We need the lever that turns a squeeze into a cut in a hand-held grafting pruner. It also trims twigs with its nose. Take the pivot centre as datum, nose towards -x.

It turns 28 degrees on a 5.9 mm bolt, flat against a frame plate. At (-37.5, 0) it carries a drive screw with a 5.15 mm spigot and an M5 nut, loaded sideways with up to 720 N. A plastic handle slips over its other end and is held by M3 screws at (15.3, 8.8) and (27.2, 14.0). The hand presses that handle with up to 300 N, 90 mm from the pivot.

The frame has a counter-jaw between 57 and 75 mm from the pivot, which the lever must shear past from below. When shut, a stop standing 1.2 mm proud of the frame meets the lever's upper edge at (-33, 7.1); its face rises 1.7 degrees towards the pivot.

Sap and rain are normal. Yearly need: 50,000.

One piece has to hold an edge, carry bending and slide flat, so I use O1 tool steel, 3.5 mm thick, at 55 HRC. It is stamped, the pivot and drive holes are reamed and the M3 holes tapped while soft; faces and edge are ground after hardening. O1 is not stainless: left bare, the ground faces and the edge will rust in sap and rain. So the lever is oiled all over after grinding, before the frame and the handle cover it, and a leaflet packed with the pruner tells the user to wipe it dry and oil it after wet work, with a drop at the pivot for the sliding face.

The upper edge is one straight line, sloped 1.7 degrees, from the tip at 76 mm to the hub. Only the part beyond x = -53.8 is bevelled, at 20 degrees. The rest stays square, so the frame's stop meets a full face.

The drive hole is 5.2 mm, a close fit on the spigot, with 13 mm of lever depth round it.

Behind the hub a tang enters the handle. It tapers by 2.5 degrees a side, from 10.1 to 7.5 mm wide, so that the handle pushes on easily and ends up with only 0.1 mm of play a side. Through the first screw hole the full grip gives about 22.5 Nm on 46 mm³, or 490 MPa. The steel yields near 1800 MPa.

The part in OpenSCAD (millimetres):

```openscad
// Lever: O1 tool steel, oiled all over after grinding and by the user after wet work.

$fn = 96;

LEVER_TILT = 26;
MOVING_TILT = 24.5;
STEEL = 3.5;
HUB_R = 11;
BLEND_R = 1.5;
PIVOT_D = 6;
DRIVE_R = 37.5;
DRIVE_HOLE = 5.2;
EDGE_TIP = [-76.4, 5.8];
EDGE_HEEL = [-5, 7.9];
EDGE_BEVEL_X = -53.8;
EDGE_LAND = 0.02;
EDGE_BEVEL = 20;
LEVER = [[EDGE_HEEL.x, EDGE_HEEL.y, 0], [EDGE_TIP.x, EDGE_TIP.y, 2],
         [EDGE_TIP.x, 1.7, 2], [-55, -5.9, 15], [-5, -7.3, 0]];
TANG_TILT = 25;
TANG_ROOT = 5;
TANG_INNER = -2.8;
TANG_TAPER = 2.5;
SCREW_LINE = 2;
MOVING_TANG = 34.5;
MOVING_TANG_OUTER = 7.3;  // the grip bears on the tang's outer edge through a full wall
MOVING_SCREWS = [17.5, 30.5];
LEVER_TANG = -LEVER_TILT + MOVING_TILT + TANG_TILT;
ARC_STEPS = 16;

function unit(v) = v / norm(v);

// The points of corner p, rounded by radius, on a counterclockwise path from a to b
function rounded(a, p, b, radius) =
    let (
        in = unit(p - a),
        out = unit(b - p),
        centre = p + radius * (out - in) / cross(in, out),
        first = atan2(in.y, in.x) - 90,
        turn = acos(in * out)
    )
    radius == 0 ? [p] :
    [for (i = [0 : ARC_STEPS])
        let (angle = first + turn * i / ARC_STEPS)
        centre + radius * [cos(angle), sin(angle)]];

// The outline of a flat plate through corners [x, y, radius], counterclockwise.
module outline(corners) {
    n = len(corners);
    xy = [for (c = corners) [c.x, c.y]];
    polygon([for (i = [0 : n - 1])
        each rounded(xy[(i + n - 1) % n], xy[i], xy[(i + 1) % n], corners[i][2])]);
}

function along_line(a, b, x) = [x, a.y + (b.y - a.y) * (x - a.x) / (b.x - a.x)];

LEVER_EDGE = [for (x = [EDGE_BEVEL_X, EDGE_TIP.x - 4]) along_line(EDGE_TIP, EDGE_HEEL, x)];

// What is ground off a cutting edge: the metal lies left of start-end and rises from land at angle.
module bevel(start, end, land, angle) {
    along = end - start;
    slope = tan(angle);
    translate([start.x, start.y, land])
        rotate([0, 0, atan2(along.y, along.x)])
            rotate([90, 0, 90])
                linear_extrude(norm(along))
                    polygon([[-1, -slope], [STEEL / slope, STEEL], [-1, STEEL]]);
}

// The corners of a handle's tang, the inner edge first.
function tang(end, outer) =
    let (tip = tan(TANG_TAPER) * (end - TANG_ROOT))
    [[TANG_ROOT, TANG_INNER, 0], [end, TANG_INNER + tip, 3],
     [end, outer - tip, 3], [TANG_ROOT, outer, 0]];

module lever_blank() {
    difference() {
        // The inside corners, where the lever and the tang leave the hub, are rounded
        offset(r = -BLEND_R) offset(delta = BLEND_R)
            union() {
                circle(r = HUB_R);
                rotate(LEVER_TANG) outline(tang(MOVING_TANG, MOVING_TANG_OUTER));
                outline(LEVER);
            }
        rotate(LEVER_TANG)
            for (s = MOVING_SCREWS)
                translate([s, SCREW_LINE]) circle(d = 3);  // tapped M3
    }
}

module make_lever() {
    difference() {
        linear_extrude(STEEL)
            difference() {
                lever_blank();
                circle(d = PIVOT_D);
                translate([-DRIVE_R, 0]) circle(d = DRIVE_HOLE);
            }
        bevel(LEVER_EDGE[0], LEVER_EDGE[1], EDGE_LAND, EDGE_BEVEL);
    }
}

make_lever();
```
